At the tail of a roofing welder stands an open pot that holds removable ballast, and this part is its wall. Measure from the ballast post's vertical axis and the underside of the pot's floor, a 3 mm steel plate 106.2 mm wide with a half-round rear end about that axis, to which the wall is joined for good. From 23 mm ahead of the axis the floor is only 104.2 mm wide and stands clear of the wall. The ballast is a steel roller 100 mm across whose top is 120.5 mm up, with a 90 mm weight above it; with the post it weighs about 7 kg, and a hand must be able to grip it. The chassis offers two painted upright legs, 106.2 mm apart over their outsides, with M4 threads 61 mm ahead of the axis, 12 and 134 mm up. The hood begins 72 mm ahead, and its eave, which reaches 3 mm further back, is 148.1 mm up. Rain and van transport are normal; 300 a year.

The floor's outline already suggests a U: two straight sides that spring over the chassis legs and a half-round back. I roll it from one 1.9 mm steel strip, 110 mm wide outside, which leaves about 3 mm around the 100 mm roller. Inside it measures 106.2 mm, just as the legs do outside, and the coats on both add some 0.3 mm. So the sides are welded only where the floor has its full width, and ahead of that each springs out about 0.15 mm.

The sides run forward to 71 mm from the axis, 1 mm short of the hood, and take four M4 screws through 4.5 mm holes. Seven kilograms hanging 61 mm behind those screws make about 4.2 N m. Over the 122 mm between upper and lower screws, shared by two sides, that is some 17 N a screw, and each of the four also bears 17 N of the weight itself. Together that makes 24 N, so jolts in the van are no worry.

The rim slopes from 148 mm at the hood down to 92 mm at the back. There the top 28.5 mm of the roller stands free for the hand. At the hood only 0.1 mm is left under the eave, and the coats fill it, so the pot is pressed down while its screws are tightened; the 4.5 mm holes give about 0.2 mm. A short 3 mm slit marks the middle of the rear rim. The blank is laser cut, rolled, welded to the floor and then powder coated.

The model, in FreeCAD:

```python
"""Pot wall. The ballast post's axis is at x = 55, y = -129, the floor's underside at z = 104, and +y is forward."""

import math

import FreeCAD as App
import Part
from FreeCAD import Vector

SKIN = 1.9
CLEAR = {3: 3.4, 4: 4.5, 5: 5.5, 6: 6.6, 8: 9, 10: 11}

WIDTH = 110
TOP = 254
UNDER = 104
TAIL = -57
POT_Y = -129
POT_LOW = 196
POT_SCREWS = [(-68, z) for z in (116, 238)]

r, start = WIDTH / 2, TAIL - 1
slope = (TOP - 2 - POT_LOW) / (start - POT_Y + r)
rim_mid = TOP - 2 - slope * (start - POT_Y)  # height of the rim beside the post


def rim_curve(radius):
    """The rim's height carried radially to another radius, a little past the half turn."""
    ellipse = Part.Ellipse(
        Vector(r, POT_Y - radius, POT_LOW),
        Vector(r + radius, POT_Y, rim_mid),
        Vector(r, POT_Y, rim_mid),
    )
    return ellipse.toShape(-0.75 * math.pi, 0.75 * math.pi)


# The straight sides, cut off at the sloping rim
side = Part.Face(
    Part.makePolygon(
        [
            Vector(0, start, UNDER),
            Vector(0, start, TOP - 2),
            Vector(0, POT_Y, rim_mid),
            Vector(0, POT_Y, UNDER),
            Vector(0, start, UNDER),
        ]
    )
).extrude(Vector(SKIN, 0, 0))
other_side = side.translated(Vector(WIDTH - SKIN, 0, 0))

# The wall grows inward, square to the outer skin, so the rim is level across its thickness
section = Part.Face(
    Part.makePolygon(
        [
            Vector(0, POT_Y, UNDER),
            Vector(SKIN, POT_Y, UNDER),
            Vector(SKIN, POT_Y, TOP),
            Vector(0, POT_Y, TOP),
            Vector(0, POT_Y, UNDER),
        ]
    )
)
bend = section.revolve(Vector(r, POT_Y, 0), Vector(0, 0, 1), 180)
rim = Part.makeRuledSurface(rim_curve(r - 5), rim_curve(r + 5))
bend = bend.cut(rim.extrude(Vector(0, 0, TOP)))

pot = bend.multiFuse([side, other_side]).removeSplitter()

notch = Part.makeBox(
    3, r + 1, TOP - POT_LOW + 8, Vector(r - 1.5, POT_Y - r - 1, POT_LOW - 8)
)
screws = [
    Part.makeCylinder(CLEAR[4] / 2, WIDTH + 2, Vector(-1, y, z), Vector(1, 0, 0))
    for y, z in POT_SCREWS
]

result = pot.cut([notch] + screws)
Part.show(result)
```
